Needed: the driven belt pulley for a hollow reducer, used at two joints of a small robot.

- The reducer's input shaft is 32 mm across and stands 7 mm out of its fixed case. Its end face, the datum, has six M3 threads on a 25.5 mm circle.
- An HTD 5M belt, 9 mm wide, runs with its middle 1 mm from the datum toward the case.
- This pulley has 28 teeth. The motor's pulley has flanges on both sides.
- A tube of 18 mm passes through the shaft at one joint and must not be touched.
- It turns at up to 4,700 rpm and passes about 1 N m at peak.
- Dry, indoors. Yearly need: 2,400.

The belt runs almost over the shaft's end, so the pulley has to reach back round the shaft. I make it a cup: a 4 mm web bears on the end face, and a 32 mm recess, 6.5 mm deep, slips over the shaft and centres the teeth. That leaves 0.5 mm to the fixed case.

Twenty-eight teeth give an outside diameter of 43.42 mm. Below the 2.2 mm grooves, 3.5 mm of rim remains. At 1 N m the belt pulls only 1 / 0.0223 = 45 N, so aluminium 6061-T6 is enough and keeps the inertia low at 4,700 rpm.

The toothed face is 11 mm wide for the 9 mm belt. It has no flanges, since the motor's pulley guides the belt. The 19 mm bore clears the tube by 0.5 mm all round.

The blank is turned from bar, the grooves are milled, and the surface is anodised against wear.

The model, in build123d:

```python
"""Elbow pulley."""

import math
from typing import NamedTuple
from build123d import *

SHOULDER_HEIGHT = 320
SHOULDER_OFFSET = 100
UPPER_ARM = 250
FOREARM = 250
CENTRE, J2_AT, J3_AT, J5_AT = (0, 0), (-SHOULDER_OFFSET, SHOULDER_HEIGHT), (0, UPPER_ARM), (0, FOREARM)
LEAD_IN = 0.5
DOWEL_GRIP = 0.02
BEARING_GRIP = 0.01
WARM_GRIP = 0.025  # of a 65 mm C3 ring in aluminium: tight up to 58 C, and pressed in wet with retaining compound, which holds it beyond
PITCH = {2.5: 0.45, 3: 0.5, 4: 0.7, 5: 0.8, 6: 1, 8: 1.25}
TAP_DRILL = {2.5: 2.05, 3: 2.5, 4: 3.3, 5: 4.2, 6: 5, 8: 6.8}
CLEAR = {2.5: 2.9, 3: 3.4, 4: 4.5, 5: 5.5, 6: 6.6}
CUT = Mode.SUBTRACT


def point(side, level, a, b):
    """The point at that level along the side's axis; a and b are the other two coordinates, in order."""
    return Vector(*{"X": (level, a, b), "Y": (a, level, b), "Z": (a, b, level)}[side[-1]])


def sign(side):
    return -1 if side[0] == "-" else 1


def normal(side):
    return point(side, sign(side), 0, 0)


def polar(radius, angle, at=CENTRE):
    return at[0] + radius * math.cos(math.radians(angle)), at[1] + radius * math.sin(math.radians(angle))


def bolt_circle(d, count, first=0.0, at=CENTRE):
    return [polar(d / 2, first + 360 * k / count, at) for k in range(count)]


def both(*spots):
    """The spots and their mirror images."""
    return [(way * a, b) for a, b in spots for way in (1, -1)]


def stood(side, spots):
    """The spots of a unit once its z points up that side's axis."""
    return [(a, -b if side[-1] == "Y" else b) for a, b in spots]


def frame(side, level, at=CENTRE, turn=0.0):
    """A place on that side, with z out of the face and x turned by so many degrees."""
    return Plane(point(side, level, *at), point(side, 0, *polar(1, turn)), normal(side)).location


def lobes(*circles):
    """An outline that runs anticlockwise round circles (a, b, radius); a negative radius is a hollow."""
    return lambda inset=0.0: [(a, b, r - inset) for a, b, r in circles]


def corners(*points):
    """An outline through anticlockwise corners (a, b, fillet radius)."""
    def circles(inset=0.0):
        out = []
        for k, (a, b, r) in enumerate(points):
            here = Vector(a, b)
            come, go = (here - Vector(*points[k - 1][:2])).normalized(), (Vector(*points[(k + 1) % len(points)][:2]) - here).normalized()
            inward = Vector(-come.Y - go.Y, come.X + go.X) / (1 + come.dot(go))
            radius = r and (max(r - inset, 0.8) if come.cross(go).Z > 0 else -max(r + inset, 0.8))
            centre = here + inward * (inset + radius)
            out.append((centre.X, centre.Y, radius))
        return out
    return circles


def oblong(a0, a1, b0, b1, r=0.0):
    return corners((a0, b0, r), (a1, b0, r), (a1, b1, r), (a0, b1, r))


def arcs(circles):
    """Start, middle and end of the arc that the outline takes on each circle."""
    ways = [math.degrees(math.atan2(q[1] - p[1], q[0] - p[0]) - math.acos((p[2] - q[2]) / math.dist(p[:2], q[:2]))) for p, q in zip(circles, circles[1:] + circles[:1])]
    out = []
    for k, (a, b, r) in enumerate(circles):
        sweep = (ways[k] - ways[k - 1]) % 360 - (360 if r < 0 else 0)
        out.append([polar(r, ways[k - 1] + share * sweep, (a, b)) for share in (0, 0.5, 1)])
    return out


def sketch(side, level, outline, inset=0.0):
    bends = [[point(side, level, *spot) for spot in arc] for arc in arcs(outline(inset))]
    lines = []
    for (start, middle, end), following in zip(bends, bends[1:] + bends[:1]):
        if (end - start).length > 1e-6:
            lines.append(Edge.make_three_point_arc(start, middle, end))
        lines.append(Edge.make_line(end, following[0]))
    return Face(Wire(lines))


def chamfered(profile):
    """(radius, z) points of a turned profile whose corners are (diameter, z) or (diameter, z, chamfer)."""
    spots, out = [Vector(d / 2, z) for d, z, *_ in profile], []
    for k, corner in enumerate(profile):
        near = (spots[k - 1], spots[(k + 1) % len(spots)])
        out += [spots[k] + (other - spots[k]).normalized() * corner[2] for other in near] if corner[2:] else [spots[k]]
    return [(spot.X, spot.Y) for spot in out]


def half_section(profile):
    return Face(Wire.make_polygon([(r, 0, z) for r, z in chamfered(profile)]))


def turned(profile, mode=Mode.ADD):
    return revolve(half_section(profile), Axis.Z, mode=mode)


class Holes(NamedTuple):
    """Like holes that open on one face. kind: drill, countersink, tap, ream, seat (a bored fit with a lead-in) or recess (milled)."""
    side: str
    level: float
    spots: list
    d: float
    depth: float
    kind: str = "drill"
    through: bool = False
    sink: tuple = ()  # counterbore: diameter, depth
    on: Location = Location()  # a slanted face
    tight: bool = False  # a dowel or bearing is pressed in

    def places(self, above=0.0):
        return [self.on * frame(self.side, self.level + sign(self.side) * above, spot) for spot in self.spots]

    @property
    def size(self):
        return self.d - self.tight * (DOWEL_GRIP if self.kind == "ream" else WARM_GRIP if self.d > 50 else BEARING_GRIP)

    @property
    def drill_d(self):
        return {"tap": TAP_DRILL.get(self.d), "ream": self.d - 0.2}.get(self.kind, self.d)

    @property
    def drill_depth(self):
        return self.depth + (0 if self.through else {"tap": 2 * PITCH.get(self.d, 0), "ream": 0.8}.get(self.kind, 0))

    def profile(self):
        mouth = [(self.size, 0)]
        if self.sink:
            mouth = [(self.sink[0], 0), (self.sink[0], -self.sink[1]), (self.size, -self.sink[1])]
        elif self.kind == "seat":
            mouth = [(self.size + 2 * LEAD_IN, 0), (self.size, -LEAD_IN)]
        elif self.kind == "countersink":
            mouth = [(2 * self.d, 0), (self.d, -self.d / 2)]
        run_out = [(self.drill_d, -self.depth), (self.drill_d, -self.drill_depth)] if self.drill_depth > self.depth else []
        return [(0, 0), *mouth, (self.size, -self.depth), *run_out, (0, -self.drill_depth)]

    def threads(self):
        return [thread(False, self.d, PITCH[self.d], a.position, b.position) for a, b in zip(self.places(), self.places(-self.depth))]


def thread(male, d, pitch, start, end):
    return {"male": male, "d": d, "pitch": pitch, "from": list(start), "to": list(end)}


def passing(holes, thickness):
    """The holes of the piece, so thick, that these threads or dowels hold."""
    plain = {"d": CLEAR[holes.d], "kind": "drill"} if holes.kind == "tap" else {"tight": False}
    return holes._replace(level=holes.level + sign(holes.side) * thickness, depth=thickness, through=True, **plain)


def drill(*groups):
    for holes in groups:
        cutter = Solid.revolve(half_section(holes.profile()), 360, Axis.Z)
        add([place * cutter for place in holes.places()], mode=CUT)


class Reducer(NamedTuple):
    """Stock hollow strain wave unit of the high-torque series, with its catalogue sizes. Its flange seats on z = 0, its output faces +z,
    and its case and input end reach down through the seat. The flexspline is held, so it reduces by ratio + 1."""
    size: int
    ratio: int
    rated: float  # N m
    peak: float
    momentary: float  # in an emergency stop
    moment: float  # that tilts the output
    grams: tuple  # case, wave generator, output
    d: float
    flange: float
    bolts: float
    screw: float
    case: float
    depth: float
    out_d: float
    length: float
    out_bolts: float
    bore: float
    shaft: float
    in_d: float
    in_end: float
    in_bolts: float
    clocking: float  # of the first screw
    sealing: str = "lip seals"  # of the input shaft

    def flange_spots(self):
        return bolt_circle(self.bolts, 12, self.clocking)

    @property
    def output(self):
        return Holes("+Z", self.length, bolt_circle(self.out_bolts, 12, self.clocking), self.screw, 1.5 * self.screw, "tap")

    @property
    def dowel(self):
        return Holes("+Z", self.length, bolt_circle(self.out_bolts, 1, self.clocking - 15), self.screw, 5, "ream", tight=True)

    @property
    def input(self):
        return Holes("-Z", -self.in_end, bolt_circle(self.in_bolts, 6), 3, 4.5, "tap")

    def web_holes(self, side, level, thickness, sink=()):
        """For the output's screws and dowel, in the web that bears on it."""
        return [passing(holes, thickness)._replace(side=side, level=level, spots=stood(side, holes.spots)) for holes in (self.output._replace(sink=sink), self.dowel)]


LARGE_UNIT = Reducer(25, 50, 51, 127, 242, 258, (1428, 200, 420), 115, 9, 102, 4, 90, 27.5, 76, 21, 57, 29, 35, 42, 33.5, 35.5, 7.5)  # J1 and J2
SMALL_UNIT = Reducer(17, 50, 21, 44, 91, 124, (680, 120, 200), 84, 7, 74, 3, 64, 28.5, 54, 20, 40, 19, 24, 32, 35.5, 25.5, 15, "gap seals")  # J3 and J4; lip seals on the fast shaft would double its drag
RUNNING_GAP = 0.5


class Motor(NamedTuple):
    """AC servo motor. Its face is on z = 0, its shaft points to +z and its plugs to +x, or from its tail to -z."""
    watts: int
    torque: float
    grams: int
    width: float
    stator: float
    brake: float
    encoder: float
    flange: float
    pilot: float
    bolts: list
    screw: float
    shaft: float
    reach: float
    plate: float = 3  # thickness of the plate that carries it
    tail_plugs: bool = False

    @property
    def name(self):
        return f"{self.watts} W {'braked ' if self.brake else ''}servo"

    def socket(self, way):
        """The outer side of the power socket (way 1) or the encoder socket (way -1)."""
        return Vector(self.width / 2, 6 * way, -self.stator - self.brake - self.encoder * (1 if self.tail_plugs else 0.5))

    def plug(self, way, out=0.0):
        """A point on the lead, so far out of its plug."""
        return self.socket(way) + (Vector(-4.5, 0, -6 - out) if self.tail_plugs else Vector(out, 0, 0))


FRAME_60, FRAME_40 = (6, 50, bolt_circle(70, 4, 45), 4, 14, 30, 4), (5, 30, bolt_circle(45, 4, 45), 3, 8, 25)
HEAT_PLATE = 5  # the plates of J3 and J4 are of aluminium, and lead their motors' heat through thermal paste into the castings
SERVO_400, SERVO_400_B = Motor(400, 1.27, 1300, 60, 66, 0, 22, *FRAME_60), Motor(400, 1.27, 1700, 60, 66, 30, 22, *FRAME_60)
SERVO_100, SERVO_150_B = Motor(100, 0.32, 470, 40, 52, 0, 18, *FRAME_40, HEAT_PLATE), Motor(150, 0.48, 800, 40, 66, 24, 18, *FRAME_40, HEAT_PLATE, tail_plugs=True)
SERVO_50, SERVO_50_B = Motor(50, 0.16, 320, 40, 38, 0, 18, *FRAME_40), Motor(50, 0.16, 520, 40, 38, 24, 18, *FRAME_40)


class Belting(NamedTuple):
    name: str
    pitch: float
    width: float
    back: float  # outside the pitch line
    land: float  # inside the pitch line
    groove: float  # diameter of a groove's round bottom
    depth: float
    mouth: float  # the flanks flare to this width
    tip: float  # radius of a tooth's edges
    face: float
    rim: float  # thickness of a pulley's flange
    hub: float  # length of its hub

    def radius(self, teeth):
        return teeth * self.pitch / math.tau

    def outside(self, teeth):
        return round(2 * (self.radius(teeth) - self.land), 2)


HTD, GT2 = Belting("HTD 5M", 5, 9, 1.1, 0.57, 3.05, 2.2, 3.3, 0.48, 11, 1.2, 8), Belting("GT2", 2, 6, 0.4, 0.25, 1.15, 0.8, 1.25, 0.15, 7, 0.5, 5)


class Drive(NamedTuple):
    """A motor on its slotted plate, and its belt. The shaft points to side; spots of the plate count from the motor's axis."""
    link: str
    side: str
    motor: Motor
    seat: float  # level of the motor's face
    turn: float  # way of its plugs
    belting: Belting
    teeth: tuple  # motor pulley, driven pulley, belt
    track: float  # level of the belt's middle
    axis: tuple
    heading: float  # from the driven axis to the motor
    screw: float
    slots: list
    outline: object

    @property
    def span(self):
        """The centre distance that the belt's length gives."""
        free = self.belting.pitch * (self.teeth[2] - (self.teeth[0] + self.teeth[1]) / 2)
        return (free + math.sqrt(free ** 2 - 8 * self.belting.radius(self.teeth[1] - self.teeth[0]) ** 2)) / 4

    @property
    def at(self):
        return polar(self.span, self.heading, self.axis)

    @property
    def spots(self):
        return [(self.at[0] + a, self.at[1] + b) for a, b in self.slots]


ROOF_SLOPE, WRIST_TRACK, MOTOR_PAD, WRIST_SEAT = 27, 41, 65, 28
HOLLOW_UNIT = {"J1": LARGE_UNIT, "J2": LARGE_UNIT, "J3": SMALL_UNIT, "J4": SMALL_UNIT}
UNIT_SEAT = {"J1": 170, "J2": -54, "J3": -53.5, "J4": 51}  # level of each flange's input side
TRACK = {axis: UNIT_SEAT[axis] - unit.depth - RUNNING_GAP - HTD.face / 2 for axis, unit in HOLLOW_UNIT.items()}
J2_SLOTS = [polar(37, ROOF_SLOPE + turn) for turn in (90, 180, 270)]
J2_CORNERS = bolt_circle(66, 4, ROOF_SLOPE + 45)
DRIVE = {
    "J1": Drive("base", "+Z", SERVO_400, 117, 180, HTD, (22, 34, 58), TRACK["J1"], CENTRE, 0, 5, both((18, 39.5), (18, -39.5)), oblong(-31, 31, -46, 46, 5)),
    "J2": Drive("shoulder", "-Y", SERVO_400_B, -MOTOR_PAD, ROOF_SLOPE, HTD, (22, 34, 73), TRACK["J2"], J2_AT, -36, 4, J2_SLOTS,
                lobes(*[(*spot, 7) for pair in zip(J2_CORNERS, J2_SLOTS) for spot in pair], (*J2_CORNERS[3], 7))),
    "J3": Drive("upper arm", "-Y", SERVO_150_B, -MOTOR_PAD, 90, HTD, (21, 28, 84), TRACK["J3"], J3_AT, -88, 4, both((28, 12), (28, -12)), oblong(-34, 34, -22, 22, 8)),
    "J4": Drive("elbow", "+Z", SERVO_100, -2, 0, HTD, (22, 28, 48), TRACK["J4"], CENTRE, 180, 4, [(2, 29), (2, -29)],
                corners((-20, -22, 3), (-4, -35, 3), (10, -35, 3), (21, -22, 3), (21, 22, 3), (10, 35, 3), (-4, 35, 3), (-20, 22, 3))),
    "J5": Drive("forearm", "+Y", SERVO_50_B, WRIST_SEAT, 180, GT2, (30, 24, 168), WRIST_TRACK, J5_AT, -84, 3, [(15, 28), (-38, 0)],
                corners((-22, -21, 3), (21, -21, 3), (21, 35, 3), (8, 35, 3), (3, 21, 5), (-22, 21, 3), (-43, 6, 3), (-43, -6, 3))),
    "J6": Drive("forearm", "-Y", SERVO_50, 1 - WRIST_SEAT, 180, GT2, (30, 28, 127), -WRIST_TRACK, J5_AT, -90, 3, both((30, 0)),
                corners((-21, -21, 3), (21, -21, 3), (36, -6, 3), (36, 6, 3), (21, 10, 2), (21, 20, 3), (-21, 20, 3), (-21, 10, 2), (-36, 6, 3), (-36, -6, 3))),
}
PULLEY_WEB = 4


def groove(belting, teeth, angle=0.0):
    """A groove's outline: a round bottom, flanks that flare, and rounded tips that run out through the rim."""
    rim = belting.outside(teeth) / 2
    beside = math.degrees(math.asin((belting.mouth / 2 + belting.tip) / (rim - belting.tip)))
    left, right = ((*polar(rim - belting.tip + 0.02, angle + way * beside), -belting.tip) for way in (1, -1))
    outer = [(*polar(rim + 0.25, angle + way * 0.98 * 180 / teeth), 0) for way in (-1, 1)]
    return lobes((*polar(rim - belting.depth + belting.groove / 2, angle), belting.groove / 2), right, outer[0], (*polar(rim + 3, angle), 0), outer[1], left)


def grooves(belting, teeth, low):
    extrude([sketch("Z", low, groove(belting, teeth, 360 * k / teeth)) for k in range(teeth)], belting.face, dir=(0, 0, 1), mode=CUT)


def reducer_pulley(axis):
    """Profile, screw holes and the level where the teeth begin; z = 0 bears on the reducer's input end."""
    unit, outside = HOLLOW_UNIT[axis], HTD.outside(DRIVE[axis].teeth[1])
    low = unit.depth + RUNNING_GAP - unit.in_end
    high = low + HTD.face
    profile = [(unit.in_d, low, 0.3), (outside, low), (outside, high, 0.3), (unit.in_d, high), (unit.in_d, PULLEY_WEB), (unit.bore, PULLEY_WEB), (unit.bore, 0), (unit.in_d, 0)]
    return profile, Holes("+Z", PULLEY_WEB, unit.input.spots, CLEAR[3], PULLEY_WEB, through=True), low


axis = "J3"

profile, holes, low = reducer_pulley(axis)
with BuildPart() as pulley:
    turned(profile)
    grooves(HTD, DRIVE[axis].teeth[1], low)
    drill(holes)

result = pulley.part
```
